Design the load-bearing beam inside a prosthetic foot. The worst step pushes up with 1,330 N at 131 mm ahead of the ankle axis, over three million cycles; heel strike brings about 1,160 N behind it. Above the beam sits a metal block whose flat underside is square to the leg and, on the axis, 51 mm above the floor, reaching from 47 mm ahead of the axis to 34 mm behind. One M10 bolt on the axis comes up from below through a 30 mm washer and a 16 mm steel sleeve, and a 4 mm dowel 21 mm behind the axis enters 8 mm deep. The leg leans back 4.5° from the barefoot sole. A soft shell surrounds the beam: its bed is 7 mm above the floor at the toe and 14 mm at the heel, from 144 mm ahead to 55 mm behind, and it needs something to hook over at the heel. Damp surroundings; 1,500 a year.

Bending decides the shape. At the block's front edge the moment is 1,330 N × 84 mm = 112 N m, and it falls to nothing at the load. So the beam is 41 mm deep there and tapers to a tip of about 4.4 mm.

A solid nylon block of that depth would sink and cool slowly. I make it an I-beam in 30% glass-filled nylon, 44 mm wide, with flanges of 4.4 mm, thinner at both ends, and a web of 3.5 mm. The flanges then carry about 18 MPa. It is moulded on its side, so the bays between the ribs open to both sides and the fibres run along the flanges.

Two slides form the flat pad above and the washer's seat below, with 22.5 mm of nylon between them. One rib runs from under the block down to the washer, where the bolt's reaction enters. The heel ends in a 5 mm spur that sticks out 5.5 mm for the shell to hook over.

The part in CadQuery (millimetres):

```python
"""Keel. Toes toward -x; z runs up the leg's axis from the floor, so the sole slopes down 4.5 degrees toward the toes."""

import math
import cadquery as cq

LEAN = 4.5  # the foot is built for a shoe heel, so barefoot the leg leans back
HEEL_BED = 14
TOE_BED = 7
HEEL_LEDGE = 5.5
BLOCK_Z = (51, 69.5)
TONGUE_X = -47
BOLT_SEAT_Z = 28.5
SLEEVE_D = 16
DOWELS = [(-14.5, 54), (21, 43)]  # x and lower end; only the second enters the keel
KEEL_W, KEEL_PAD, KEEL_WALL, KEEL_WEB, KEEL_TIP = 44, 32, 4.4, 3.5, 5
KEEL_END_BAYS, KEEL_END_WALL = (-119, 19), 2.8  # beyond these the bays have thinner walls
KEEL_TOE, KEEL_BALL, KEEL_ARCH, KEEL_HEEL = -144, -102, (-42, 14), (20, 55)  # along the floor
KEEL_RIBS = [((-95, 1), (-98, 25), 3), ((-70, 5), (-77, 35), 3), ((-45, 10), (-56, 45), 3), ((-34.5, 50), (-16, 30), 3), ((17.8, 27), (21.5, 51), 3)]  # ends and thickness; the fourth runs from under the block to the washer


def sin(angle):
    return math.sin(math.radians(angle))


def cos(angle):
    return math.cos(math.radians(angle))


def slab(x, y, z):
    """A block between two values on each axis."""
    return cq.Workplane(origin=(x[0], y[0], z[0])).box(x[1] - x[0], y[1] - y[0], z[1] - z[0], centered=False)


def turned(outline):
    """A round piece about z, from its half section as (radius, z)."""
    return cq.Workplane("XZ").polyline(outline).close().revolve(360, (0, 0, 0), (0, 1, 0))


def drafted(outline, height, taper):
    """A prism up from a flat outline, its walls leaning in by the taper."""
    end = outline.offset2D(-height * math.tan(math.radians(taper)), "intersection")[0]
    return cq.Solid.makeLoft([outline, end.translate(cq.Vector(0, 0, height))])


DOWEL_D = 4
DOWEL_CLEAR = 4.1


def upright(x, z):
    """A place on the floor, as the leaning leg sees it."""
    return x * cos(LEAN) - z * sin(LEAN), x * sin(LEAN) + z * cos(LEAN)


def keel_side():
    """A beam to the ball of the foot, as deep as its moment asks; a heel on the shell's cushion; the bolt's seat between them."""
    spur = HEEL_BED + KEEL_TIP
    sole = [upright(KEEL_TOE - 1, TOE_BED), upright(KEEL_BALL, TOE_BED), upright(*KEEL_ARCH), (-17, BOLT_SEAT_Z - 0.5), (16, BOLT_SEAT_Z - 0.5), upright(KEEL_HEEL[0], HEEL_BED), upright(KEEL_HEEL[1] + 1, HEEL_BED)]
    back = [upright(KEEL_HEEL[1] + 1, spur), upright(KEEL_HEEL[1] - HEEL_LEDGE - 1, spur), (KEEL_PAD, BLOCK_Z[0] + 0.4), (TONGUE_X + 1, BLOCK_Z[0] + 0.4), upright(KEEL_TOE - 1, TOE_BED + KEEL_TIP - 1)]
    side = cq.Face.makeFromWires(cq.Workplane().polyline(sole + back).close().val())
    for corner, radius in ((sole[1], 80), (sole[2], 40), (sole[3], 20), (sole[4], 1), (sole[5], 3)):
        vertex = min(side.Vertices(), key=lambda v: math.dist(v.toTuple()[:2], corner))
        side = side.fillet2D(radius, [vertex])
    return side.outerWire()


def keel_pockets():
    """What is cored from each side: the bays between two flanges and the ribs."""
    side = keel_side()
    first, last = KEEL_END_BAYS
    middle = cq.Workplane().add(side).toPending().offset2D(-KEEL_WALL).extrude(3, both=True)
    bays = (
        cq.Workplane().add(side).toPending().offset2D(-KEEL_END_WALL).extrude(-1)
        .cut(slab((first, last), (-100, 100), (-2, 2)).cut(middle))
        .cut(slab((first, first + KEEL_END_WALL), (-100, 100), (-2, 2)))
    )
    for start, end, thickness in KEEL_RIBS:
        rib = (
            cq.Workplane(origin=((start[0] + end[0]) / 2, (start[1] + end[1]) / 2, 0))
            .slot2D(math.dist(start, end) + thickness, thickness, math.degrees(math.atan2(end[1] - start[1], end[0] - start[0])))
            .extrude(2, both=True)
        )
        bays = bays.cut(rib)

    # in and out again, to round the corners
    outlines = [
        outline
        for face in bays.faces(">Z").vals()
        for core in face.outerWire().offset2D(-0.8)
        for outline in core.offset2D(0.8)
    ]
    pockets = (
        cq.Workplane(obj=cq.Compound.makeCompound([drafted(outline, KEEL_W / 2, -0.55) for outline in outlines]))
        .translate((0, 0, KEEL_WEB / 2))
        .mirror("XY", union=True)
        .rotate((0, 0, 0), (1, 0, 0), 90)
    )
    sleeve = cq.Workplane(origin=(0, 0, BOLT_SEAT_Z)).circle(SLEEVE_D / 2 + KEEL_END_WALL).extrude(BLOCK_Z[0] - BOLT_SEAT_Z)
    dowel = cq.Workplane(origin=(DOWELS[1][0], 0, DOWELS[1][1] - 3)).circle(DOWEL_D / 2 + 2.5).extrude(BLOCK_Z[0])
    return pockets.cut(sleeve).cut(dowel)


def keel_plan():
    """The keel's round ends; above the spur it is shorter by the shell's ledge."""
    lower, upper = (
        cq.Workplane(origin=((rear + KEEL_TOE) / 2, 0, 0))
        .box(rear - KEEL_TOE, KEEL_W, height, centered=(True, True, False))
        .edges("|Z")
        .fillet(KEEL_W / 2 - 0.5)
        for rear, height in ((KEEL_HEEL[1], HEEL_BED + KEEL_TIP + 0.1), (KEEL_HEEL[1] - HEEL_LEDGE, 70))
    )
    return lower.union(upper).rotate((0, 0, 0), (0, 1, 0), -LEAN)


def keel_slides():
    """From above, the flat pad and the dowel's hole; from below, the washer's seat and the sleeve's hole."""
    pad, (x, low) = BLOCK_Z[0], DOWELS[1]
    upper = slab((TONGUE_X - 2, KEEL_PAD + 2), (-KEEL_W / 2 - 2, KEEL_W / 2 + 2), (pad, 90)).union(
        cq.Workplane(origin=(x, 0, low - 0.5)).circle(DOWEL_CLEAR / 2).extrude(20)
    )
    seat, bore = WASHER_M10[1] / 2 + 0.3, SLEEVE_D / 2 + 0.05
    return upper, turned([(0, -40), (seat + 0.7, -40), (seat, BOLT_SEAT_Z), (bore + 0.22, BOLT_SEAT_Z), (bore, pad), (0, pad)])


WASHER_M10 = (10.5, 30, 2.5)

keel = (
    cq.Workplane(obj=drafted(keel_side(), KEEL_W / 2 + 1, 0.55))
    .mirror("XY", union=True)
    .rotate((0, 0, 0), (1, 0, 0), 90)
    .intersect(keel_plan())
    .cut(keel_pockets())
)
for slide in keel_slides():
    keel = keel.cut(slide)

result = keel
```
